- Job: one of two cross-pieces that carry a 450 kg diesel engine between the side plates of a mining vehicle's frame.
- Datum: the middle of the bearer. The side plates' inner faces stand 370 mm to each side.
- Above: an engine foot, 90 mm long in the driving direction, 690 wide and 15 thick. It lies flat on the bearer, with 18 mm holes for M16 bolts at ±310.
- Below: a removable guard plate, 25 thick, lies flat against the underside and covers nearly all of it. It has 18 mm holes for M16 bolts at ±200.
- Load: half the engine, with shocks of 3 g, about 6.6 kN. The guard, 140 kg, hangs on the two bearers alone; the rear one takes 100 kg of it, about 2.9 kN with the same shocks.
- Mud and water; the guard comes off for service while the engine stays in.
- 120 a year.

The guard covers nearly the whole underside, so there is no room for nuts or bolt ends below the engine feet. The bearer therefore holds the threads itself: four M16 holes in a row, the outer two for the engine from above, the inner two for the guard from below. Each can be undone without touching the other.

That sets the thickness. An M16 x 35 bolt through the 15 mm foot enters 20 mm, so 25 mm plate gives a full thread and hides the end. Strength follows easily: 3.3 kN of engine at 60 mm from a side plate and 1.45 kN of guard at 170 mm bend the section at an inner bolt hole, 104 × 25, with 41 MPa.

The plate is 740 long, to fill the gap and be welded at both ends, and 120 wide, 15 more than the foot on each side. It is laser-cut from S355, like the frame that it is welded to; the four holes are then drilled to 14 mm, not lasered, and tapped.

The model, in CadQuery:

```python
"""Engine bearer."""

import cadquery as cq


def pair(half, middle=0):
    return (middle - half, middle + half)


RAIL_IN = 370
DIESEL_FEET = pair(310)
BELLY_BOLTS = pair(200)
BEARER_T = 25

result = (
    cq.Workplane("XY")
    .rect(120, 2 * RAIL_IN)
    .extrude(BEARER_T)
    .pushPoints([(0, y) for y in DIESEL_FEET + BELLY_BOLTS])
    .circle(16 / 2)
    .cutThruAll()
)
```
